- Protects the cables and a cable cassette on the side of a robot's forearm. Dealers take it off to change cables.
- Datum: the middle of the forearm's flat side face; x along it, in mm.
- That face has rounded ends of radius 45, centred at x ±156.
- Twelve M4 threads: at x −156, −78, 0, 78 and 156, each 40 above and below the middle line, and at x ±196 on it.
- Under the cover, round the centre at x 156: a cassette of radius 28.5 that stands 12.5 off the face. A cable clip, 10 high, lies at (86, 15), and two clipped plugs, 9 high, lie round x −84.
- Outside, a small hose mount is glued on at (62, 24), and a cable tie passes round cover and forearm.
- Knocks, IP30, 45 °C.
- 400 a year.

A long shallow lid with a raised middle could be pressed from sheet, but 400 a year won't pay for the press tool. A sand casting in A356 needs only a simple pattern, stands knocks, and has sloping sides that leave the sand easily.

The flange follows the forearm's outline with a radius of 44.5 mm and is 5 mm thick. The hump rises to 18 mm with a 3.5 mm roof, so 14.5 mm are free inside, 2 mm over the cassette. Its sides lean in from radius 38 to 33 mm outside; they are about 4.5 mm thick, and about 3 mm at the screws' seats. Inside, at the cassette's top, about 30 mm remain against 28.5.

The screws sit so close to the hump that their heads would meet its slope. Their seats are therefore milled from above, down to the flange. The rim is milled flat and the screw holes are drilled; nothing else is machined. The outline is symmetrical, so the bare cover fits either way round. Once the hose mount is glued on, off the middle, the cover must go back the way it came off.

CAD program (CadQuery, mm):

```python
"""Forearm cover."""

import cadquery as cq

WRIST_X = 670  # from the robot's elbow axis to the centre of the face's front end, which is x 156 on the cover
CLEARANCE = {3: 3.4, 4: 4.5, 5: 5.5, 6: 6.6, 8: 9, 10: 11, 16: 17}
COUNTERBORE = {3: 6.2, 4: 8, 5: 10, 6: 11, 8: 15, 10: 18, 16: 32}
COVER_WALL = 4
FORK_R = 45
FORK_REAR = 358
FORK_COVER_H, FORK_COVER_T, FORK_HUMP, FORK_SCREW_R, FORK_SCREW_ROW = 18, 5, (38, 33), 40, 5


def stadium(z, half, r, height, draft):
    """A stadium drawn up from z: draft is how far its sides come in."""
    return (
        cq.Workplane("XY", origin=(0, 0, z))
        .slot2D(2 * (half + r), 2 * r)
        .workplane(offset=height)
        .slot2D(2 * (half + r - draft), 2 * (r - draft))
        .loft(ruled=True)
    )


def steps(start, end, count):
    return [start + (end - start) * k / (count - 1) for k in range(count)]


FORK_SPOTS = [(FORK_REAR - FORK_SCREW_R, 0), (WRIST_X + FORK_SCREW_R, 0), *[(x, z) for x in steps(FORK_REAR, WRIST_X, FORK_SCREW_ROW) for z in (FORK_SCREW_R, -FORK_SCREW_R)]]
FORK_MIDDLE = (FORK_REAR + WRIST_X) / 2
FORK_COVER_SPOTS = [(x - FORK_MIDDLE, z) for x, z in FORK_SPOTS]

height = FORK_COVER_H
half, (low, high), wall = WRIST_X - FORK_MIDDLE, FORK_HUMP, COVER_WALL - 0.5

plate = stadium(0, half, FORK_R - 0.5, FORK_COVER_T, draft=0.3)
hump = (
    stadium(FORK_COVER_T - 1, half, low, height - FORK_COVER_T + 1, draft=low - high)
    .faces(">Z").edges().fillet(4)
)
hollow = (
    stadium(0, half, low - wall, height - wall, draft=low - high)
    .faces(">Z").edges().fillet(2)
)

# the corner in which the hump meets the plate
corner = cq.selectors.BoxSelector(
    (-half - low - 1, -low - 1, FORK_COVER_T - 0.5),
    (half + low + 1, low + 1, FORK_COVER_T + 0.5),
    boundingbox=True,
)
cover = plate.union(hump).edges(corner).fillet(2).cut(hollow)

# screws
result = (
    cover.copyWorkplane(cq.Workplane("XY", origin=(0, 0, height)))
    .pushPoints(FORK_COVER_SPOTS)
    .cboreHole(CLEARANCE[4], COUNTERBORE[4], height - FORK_COVER_T, depth=height)
)
```
